A bicycle multi-tool's folding tools are held by friction, and this screw sets it by drawing a sleeve toward itself through a stack of eyes and washers. The sleeve is 5.9 mm across, tapped M4 x 0.7 for 9 mm from a mouth countersunk at 90 degrees to 4.6 mm, and its end stands 1 mm below the floor of the plate's recess on which the screw bears; that recess is 10.5 mm across and 1 mm deep, round a 6 mm hole. Clamping force is about 300 N, medium-strength thread locker is put on as the screw goes in, the owner readjusts it with a 3 mm hex key, the head shows on the outside in all weathers, and the yearly need is 200,000.

Clamping is light: 300 N on an M4 thread is only about 34 MPa. The head's size is set by its seat instead. At 9.5 mm across, it overlaps the 6 mm hole by 1.75 mm all round and still drops into the recess with 0.5 mm to spare.

The shank is 8 mm long. After the 1 mm gap, 7 mm of thread engages, and the 9 mm tapping leaves room to tighten as the stack wears. So light a clamp would not keep the screw from working loose as the tools swing; the thread locker does that. Readjusting breaks its bond, so the screw is first taken out and given a fresh drop, then set.

A short cone, 0.7 mm long, joins the head to the thread. As first assembled it lies inside the gap, 0.3 mm clear of the sleeve's mouth. Tightening draws the countersunk mouth over it, and the cone meets the sleeve's thread after about 0.8 mm, which is the take-up to count on.

The socket is 3.05 mm across flats and 2 mm deep in a head 2.7 mm high, with a low dome and a 0.9 mm rim that will not cut a pocket.

Cold heading and thread rolling in 23MnB4 suit 200,000 a year. The screw is hardened to class 10.9 and chrome plated.

The part in OpenSCAD (millimetres):

```openscad
// Pivot screw.

$fn = 96;

HEAD_D = 9.5;
HEAD_H = 2.7;
HEAD_RIM = 0.9;
DOME_R = 6.5;
SOCKET_AF = 3.05; // for a 3 mm key of ISO 2936
SOCKET_DEPTH = 2;
SOCKET_CONE = 0.4;
SCREW_D = 4; // M4
SCREW_PITCH = 0.7;
SCREW_L = 8;
CHAMFER = 0.3; // what the neck gains in radius toward the head
DOME_STEPS = 16;
eps = 0.01;

function corners(across_flats) = across_flats / cos(30);

// The button head in r and z, from its axis to its rim: socket floor, pilot of the socket, crown.
function head_profile() =
    let (floor_z = HEAD_H - SOCKET_DEPTH, pilot = SOCKET_AF / 2 - 0.1)
    [
        [0, floor_z - SOCKET_CONE],
        [pilot, floor_z],
        [pilot, HEAD_H],
        [corners(SOCKET_AF) / 2 + 0.1, HEAD_H]
    ];

// Under the screw's head, a cone down to the blank that the thread is rolled on.
function screw_neck() =
    let (blank = (SCREW_D - 0.65 * SCREW_PITCH) / 2)
    [[blank + CHAMFER, 0], [blank, -SCREW_PITCH]];

// The points of the dome's arc, which bulges up and outward between crown and rim.
function dome(start, end) =
    let (
        d = end - start,
        chord = norm(d),
        rise = sqrt(pow(DOME_R, 2) - pow(chord / 2, 2)),
        centre = (start + end) / 2 - rise * [-d[1], d[0]] / chord,
        from = atan2(start[1] - centre[1], start[0] - centre[0]),
        to = atan2(end[1] - centre[1], end[0] - centre[0])
    )
    [
        for (i = [1 : DOME_STEPS - 1])
            let (a = from + (to - from) * i / DOME_STEPS)
            centre + DOME_R * [cos(a), sin(a)]
    ];

shank = concat(
    screw_neck(),
    [[SCREW_D / 2, -SCREW_PITCH], [SCREW_D / 2, -SCREW_L], [0, -SCREW_L]]
);
outline = concat([[HEAD_D / 2, HEAD_RIM], [HEAD_D / 2, 0]], shank, head_profile());

module socket() {
    translate([0, 0, HEAD_H - SOCKET_DEPTH])
        cylinder(d = corners(SOCKET_AF), h = SOCKET_DEPTH + eps, $fn = 6);
}

difference() {
    rotate_extrude()
        polygon(concat(outline, dome(outline[len(outline) - 1], outline[0])));
    socket();
}
```
